Inside a helicopter's round body, one part holds the electronics and the body's panels on a 14 mm mast. It must slide on from the side with its boards fitted, as both mast ends are blocked. The datum is a 3.1 mm hole in the mast at 180 degrees. Two circular boards, the lower 87 mm and the upper 62 mm across, slotted toward 0 degrees, have M3 screws on a 30.5 mm square: the lower board's top is 15.4 mm below the datum, and the upper one's rubber mounts rest 4.4 mm above it. Three controllers, 25 x 16 x 5.5 mm, stand upright at 60, 180 and 300 degrees, from 1 to 26 mm up. At the same bearings the panels need M2 screw points at radius 48, 7 mm below and 31 mm above. A clamp cap 22.4 mm wide closes round the mast with 2.2 mm thread-forming screws 9.2 mm to each side. Motors leave free height from 21 mm below to 36 mm above. Landings reach 20 g; 40 are needed a year.

So many mounting points at different heights suit one sintered PA12 piece, and 40 a year would never pay for a mould.

The core is a 50 mm dish with a 1.6 mm floor, stiffened by a rim 7 mm high. A gap 22.8 mm wide toward 0 degrees lets it slide onto the mast. There it ends in half a clamp, and a 3 mm peg enters the mast's hole to fix height and bearing.

Four 7.5 mm posts reach from board to board, with 4 mm holes at both ends for melted-in M3 inserts. Self-cut threads in nylon would wear with repeated service.

Three spokes run out to upright plates at radius 40, and the controllers stick to their inner faces. Ribs behind the plates carry round standoffs out to radius 48, with holes for M2 inserts. The panels' loads so reach the mast without crossing the boards: straight along the spoke at 180 degrees, and round through the dish from the other two, which end at the gap.

The model, in CadQuery:

```python
"""Board carrier.

Its origin is on the mast's axis, at the underside of the dish's floor, 3 mm below the middle of the mast's peg hole. Z is up, and +x is 0 degrees.
The heights POWER_Z, FLIGHT_Z, DECK_Z, ESC_Z, MAST_CLAMP_Z and SHELL_SCREW_Z are the helicopter's, in which that hole is at 226.
"""

import cadquery as cq

BAYS = (60, 180, 300)  # bearings of the controllers and of the panels' screws
SLIP = 0.2  # play of a sintered socket on what it takes
PILOT_D = 1.7
PEG_D = 3
MAST_BODY_D = 14
ARM_D = 12
CLAMP_L = 8
CLAMP_W = 22.4
CLAMP_GAP = 0.3
SADDLE_H = ARM_D / 2 + 0.6
SHELL_SCREW_Z = (219, 257)
SHELL_PAD_R = 48
BOARD_T = 1.6
STACK = 30.5
POWER_Z = 209
FLIGHT_Z = 232
DAMPER_T = 1.6
POWER_TOP = POWER_Z + BOARD_T
STACK_POSTS = [(x * STACK / 2, y * STACK / 2) for x in (-1, 1) for y in (-1, 1)]
DECK_Z, DECK_T, DECK_D, CARRIER_POST_D = 223, 1.6, 50, 7.5
SLEEVE_BELOW, SPOKE_W, RIB_W, RIB_H = 7, 4, 2.5, 7
M2_INSERT_D, M3_INSERT_D, INSERT_DEPTH = 3, 4, 6
LEG_R, LEG_T = 40, 2
STANDOFF_D, MAST_CLAMP_Z, MAST_CLAMP_Y = 6.5, DECK_Z + RIB_H - CLAMP_L / 2, 9.2
ESC_T, ESC_W, ESC_L, ESC_Z = 5.5, 16, 25, 227


def block(x, y, z):
    """A box between two values on each axis."""
    size = [abs(b - a) for a, b in (x, y, z)]
    return cq.Workplane("XY").box(*size, centered=False).translate((min(x), min(y), min(z)))


def both(size):
    return (-size / 2, size / 2)


MAST_PEG_BEARING = 180  # for the board carrier

low, high, clamp = POWER_TOP - DECK_Z, FLIGHT_Z - DAMPER_T - DECK_Z, MAST_CLAMP_Z - DECK_Z
standoffs = [z - DECK_Z for z in SHELL_SCREW_Z]
standoff_points = [(0, z) for z in standoffs]

part = (
    cq.Workplane("XY")
    .circle(DECK_D / 2)
    .extrude(RIB_H)
    .faces(">Z")
    .workplane()
    .hole(DECK_D - 2 * RIB_W, RIB_H - DECK_T)
    .union(block((-RIB_W - CLAMP_GAP, -CLAMP_GAP), both(DECK_D - RIB_W), (0, RIB_H)))
    .union(
        block((-MAST_BODY_D / 2 - RIB_W, -CLAMP_GAP), both(CLAMP_W + 2), (clamp - CLAMP_L / 2, RIB_H))
    )  # saddle on the mast
    .union(cq.Workplane("XY").circle(MAST_BODY_D / 2 + 2).extrude(-SLEEVE_BELOW))
)

leg = (
    block((MAST_BODY_D / 2, LEG_R + 3), both(SPOKE_W), (-SLEEVE_BELOW, ESC_Z - DECK_Z - 0.5))
    .union(block((MAST_BODY_D / 2, LEG_R - ESC_T - 2.5), both(SPOKE_W), (0, RIB_H)))
    .union(block((LEG_R, LEG_R + LEG_T), both(ESC_W + 2), (0, ESC_Z + ESC_L - DECK_Z)))  # seat of a speed controller
    .union(block((LEG_R, LEG_R + 3), both(5), standoffs))
    .union(
        cq.Workplane("YZ", origin=(LEG_R - 0.5, 0, 0))
        .pushPoints(standoff_points)
        .circle(STANDOFF_D / 2)
        .extrude(SHELL_PAD_R - LEG_R + 0.5)
    )
    .cut(
        cq.Workplane("YZ", origin=(SHELL_PAD_R, 0, 0))
        .pushPoints(standoff_points)
        .circle(M2_INSERT_D / 2)
        .extrude(-INSERT_DEPTH)
    )
)
for bay in BAYS:
    part = part.union(leg.rotate((0, 0, 0), (0, 0, 1), bay))

part = part.cut(block((-CLAMP_GAP, DECK_D), both(CLAMP_W + 2 * SLIP), (low, RIB_H)))

posts = cq.Workplane("XY", origin=(0, 0, low)).pushPoints(STACK_POSTS)
post_tops = cq.Workplane("XY", origin=(0, 0, high)).pushPoints(STACK_POSTS)
part = (
    part.union(posts.circle(CARRIER_POST_D / 2).extrude(high - low))
    .cut(posts.circle(M3_INSERT_D / 2).extrude(INSERT_DEPTH))
    .cut(post_tops.circle(M3_INSERT_D / 2).extrude(-INSERT_DEPTH))
)

mast = cq.Workplane("XY", origin=(0, 0, -SLEEVE_BELOW)).circle(MAST_BODY_D / 2).extrude(SLEEVE_BELOW + RIB_H)
mast_peg = (
    cq.Workplane("YZ", origin=(MAST_BODY_D / 2 + SLIP, 0, clamp))
    .circle(PEG_D / 2)
    .extrude(-2)
    .rotate((0, 0, 0), (0, 0, 1), MAST_PEG_BEARING)
)
clamp_pilots = (
    cq.Workplane("YZ")
    .pushPoints([(-MAST_CLAMP_Y, clamp), (MAST_CLAMP_Y, clamp)])
    .circle(PILOT_D / 2)
    .extrude(-(SADDLE_H + 1))
)

result = part.cut(mast).union(mast_peg).cut(clamp_pilots)
```
